- Carries the push of an actuator piston into the tilting swashplate of a hydraulic pump.
- Two in each pump, so 800 a year.
- Swashplate: ductile iron, with a 10 mm hole, at least 12 mm deep, square to its face. The face is the datum.
- Brass slipper: a socket for a 16 mm ball, whose centre must lie 12 mm above the datum. The socket reaches 4.2 mm past the centre toward the swashplate, and its mouth there is 13.7 mm wide.
- Motion: the slipper stays square to the pump's axis while the swashplate tilts from 0 to 17°, so the ball turns in its socket under load.
- Load: up to 14.9 kN along the pump's axis, thus up to 17° off the pin's own.
- Surroundings: oil in the pump's case.

The pin is a ball on a short stalk, loaded at a slant. At 17° the 14.9 kN splits into 14.2 kN along the pin and 4.4 kN across it. Near the 10 mm neck that makes about 180 MPa of compression and 290 MPa of bending, 470 MPa together. Nitriding steel has the core strength for this, and its hard skin suits a ball that turns in brass. The pin is turned, nitrided, then ground on ball and shank.

The neck can't be much thicker, because the socket's mouth swings right up to it at 17°. A 3 mm radius leads from it into the wider foot, where the bending grows.

An 18 mm collar takes the thrust on the swashplate's face, at 14.2 kN / 176 mm² = 81 MPa on average. The shank takes the 4.4 kN across. It is 10 mm long and 0.02 mm over the hole's size, so it stays in by its press fit.

The part in build123d (millimetres):

```python
"""Thrust pin."""

import math
from build123d import *

def polar(r, angle):
    return r * math.cos(math.radians(angle)), r * math.sin(math.radians(angle))


def chord(r, z):
    """The diameter of a sphere at z from its middle."""
    return 2 * math.sqrt(r * r - z * z)


SNUG = 0.02
BALL_R = 8
BALL_FLAT = 7.5
BALL_NECK = 10
NECK_SLOPE = 48
NECK_R = 3
SLIPPER_H = 15
THRUST_Z = 3
THRUST_COLLAR = (18, 1.2)
THRUST_SHANK = (10, 10)


def turned(points):
    """Adds a round piece from the (diameter, z) corners of its outside; a third number is the radius of the arc that ends there, negative if it is hollow."""
    points = [(0, points[0][1])] * (points[0][0] > 0) + points + [(0, points[-1][1])] * (points[-1][0] > 0)
    with BuildSketch(Plane.XZ) as section:
        with BuildLine():
            for a, b in zip(points[-1:] + points, points):
                ends = (a[0] / 2, a[1]), (b[0] / 2, b[1])
                if len(b) == 3:
                    RadiusArc(*ends, b[2])
                else:
                    Line(*ends)
        make_face()
    revolve(section.sketch, Axis.Z)


BALL_END = polar(BALL_R, -NECK_SLOPE)  # here a cone leads from the ball to its neck
NECK_Z = BALL_END[1] - (BALL_END[0] - BALL_NECK / 2) / math.tan(math.radians(NECK_SLOPE))
BALL = [  # the origin is its middle; a radius leads from the neck to the shoulder
    (chord(BALL_R, BALL_FLAT), BALL_FLAT), (2 * BALL_END[0], BALL_END[1], BALL_R), (BALL_NECK, NECK_Z),
    (BALL_NECK + NECK_R, NECK_Z - polar(NECK_R, 60)[1], -NECK_R),
]
THRUST_H = SLIPPER_H - THRUST_Z
THRUST_PIN = [
    *BALL, (THRUST_COLLAR[0], THRUST_COLLAR[1] - THRUST_H), (THRUST_COLLAR[0], -THRUST_H), (THRUST_SHANK[0] + SNUG, -THRUST_H),
    (THRUST_SHANK[0] + SNUG, 1 - THRUST_H - THRUST_SHANK[1]), (THRUST_SHANK[0] - 1, -THRUST_H - THRUST_SHANK[1]),
]

with BuildPart() as pin:
    turned(THRUST_PIN)

result = pin.part
```
